A 130 g quadcopter lands on four of these, one under each rotor, and a hard landing may put 13 N on a single one. Grass, concrete and floors are all likely.

Take the underside of the arm as datum. The arm is 2.5 mm thick there, with a 5 mm hole on the rotor axis, of which the lower 1.25 mm is yours, and four 2.2 mm holes on a 9 mm circle. Its edge follows the screws at 3.2 mm radius.

All four screws are driven from below, through your part. Three are M2 x 8 with heads 3.8 mm across and 2 mm high; they must enter the motor, whose base is 5 mm above the datum, by at least 1.2 mm. One is M2 x 6 with a 3.5 mm head and must end below that base. No head may touch the ground, and vibration must not loosen them. The shop cannot print soft plastics. 8,000 a year.

A landing pad that also locks screws should be soft, so I choose TPU of 95 Shore A. It is moulded in a two-plate insert that parts at the seat.

The screw lengths fix the base between 1.0 and 1.8 mm. At 1.6 mm the long screws enter the motor by 1.4 mm, and the short one ends at least 0.4 mm below it, even when its head sinks 0.2 mm. The holes are 1.8 mm, so they grip the M2 threads.

A blunt cone brings the height to 5 mm, which keeps the 2 mm heads 1.4 mm off the ground. Its tip is 3 mm across: 13 / 7.1 ≈ 1.8 MPa on landing. The cone narrows in ten steps, so it leaves the mould freely. Recesses of 4.3 mm clear the heads.

Four lobes of 2.9 mm radius keep the base inside the arm's edge. A 4.9 mm pilot, 1 mm high, centres the foot and closes the hole.

The part in FreeCAD (millimetres):

```python
"""Foot, drawn upside down: Z = 0 is the underside of the arm, and +Z points to the ground."""

import math

import FreeCAD as App
import Part
from FreeCAD import Vector

MOTOR_PCD, SHAFT_HOLE_D = 9, 5  # the 4 x M2 base of 1104 to 1106 motors
PILOT_H, PILOT_PLAY, PILOT_LEAD_IN = 1, 0.1, 0.3  # the pilot centres the foot in the arm's shaft hole, from below
FOOT_LOBE_R, FOOT_WAIST_R, FOOT_BASE_T = 2.9, 2.5, 1.6
FOOT_H, CONE_R, CONE_TOP_R, CONE_STEPS = 5, 4.9, 1.5, 10
FOOT_HOLE_D, FOOT_RECESS_D = 1.8, 4.3  # the soft holes grip the screws and lock them, like the insert of a nut


def lobed(circles, waist_r):
    """An outline that runs anticlockwise round circles (x, y, radius), with a hollow arc from each to the next."""
    waists = []
    for (xa, ya, ra), (xb, yb, rb) in zip(circles, circles[1:] + circles[:1]):
        a, b = Vector(xa, ya, 0), Vector(xb, yb, 0)
        span, way = (b - a).Length, (b - a).normalize()
        along = ((ra + waist_r) ** 2 - (rb + waist_r) ** 2 + span**2) / (2 * span)
        centre = a + way * along + Vector(way.y, -way.x, 0) * math.sqrt((ra + waist_r) ** 2 - along**2)
        start = a + (centre - a).normalize() * ra
        end = b + (centre - b).normalize() * rb
        chord = end - start
        middle = centre + Vector(-chord.y, chord.x, 0).normalize() * waist_r
        waists.append((start, middle, end))
    edges = []
    for (start, middle, end), (following, _, _), (x, y, r) in zip(
        waists, waists[1:] + waists[:1], circles[1:] + circles[:1]
    ):
        chord = following - end
        top = Vector(x, y, 0) + Vector(chord.y, -chord.x, 0).normalize() * r
        edges.append(Part.Arc(start, middle, end).toShape())
        edges.append(Part.Arc(end, top, following).toShape())
    return Part.Face(Part.Wire(edges))


def motor_holes(first=45):
    angles = [math.radians(first + 90 * i) for i in range(4)]
    return [Vector(MOTOR_PCD / 2 * math.cos(a), MOTOR_PCD / 2 * math.sin(a), 0) for a in angles]


def clover(lobe_r, waist_r):
    """Four lobes round the motor's screws."""
    return lobed([(hole.x, hole.y, lobe_r) for hole in motor_holes()], waist_r)


base = clover(FOOT_LOBE_R, FOOT_WAIST_R)
rise, tread = (FOOT_H - FOOT_BASE_T) / CONE_STEPS, (CONE_R - CONE_TOP_R) / (CONE_STEPS - 1)
steps = [(CONE_R - step * tread, FOOT_BASE_T + (step + top) * rise) for step in range(CONE_STEPS) for top in (0, 1)]

foot = base.extrude(Vector(0, 0, FOOT_BASE_T))
points = [Vector(x, 0, z) for x, z in [(0, FOOT_BASE_T), *steps, (0, FOOT_H), (0, FOOT_BASE_T)]]
cone = Part.Face(Part.makePolygon(points)).revolve(Vector(0, 0, 0), Vector(0, 0, 1), 360)
foot = foot.fuse(cone).removeSplitter()

# room for the screw heads
for hole in motor_holes():
    foot = foot.cut(Part.makeCylinder(FOOT_RECESS_D / 2, FOOT_H, hole + Vector(0, 0, FOOT_BASE_T)))
for hole in motor_holes():
    foot = foot.cut(Part.makeCylinder(FOOT_HOLE_D / 2, FOOT_H + 2, hole - Vector(0, 0, 1)))

# pilot
pilot = Part.makeCylinder((SHAFT_HOLE_D - PILOT_PLAY) / 2, PILOT_H, Vector(0, 0, -PILOT_H))
pilot = pilot.makeChamfer(PILOT_LEAD_IN, [e for e in pilot.Edges if e.BoundBox.ZMax < -PILOT_H / 2])
foot = foot.fuse(pilot).removeSplitter()

result = foot
Part.show(result)
```
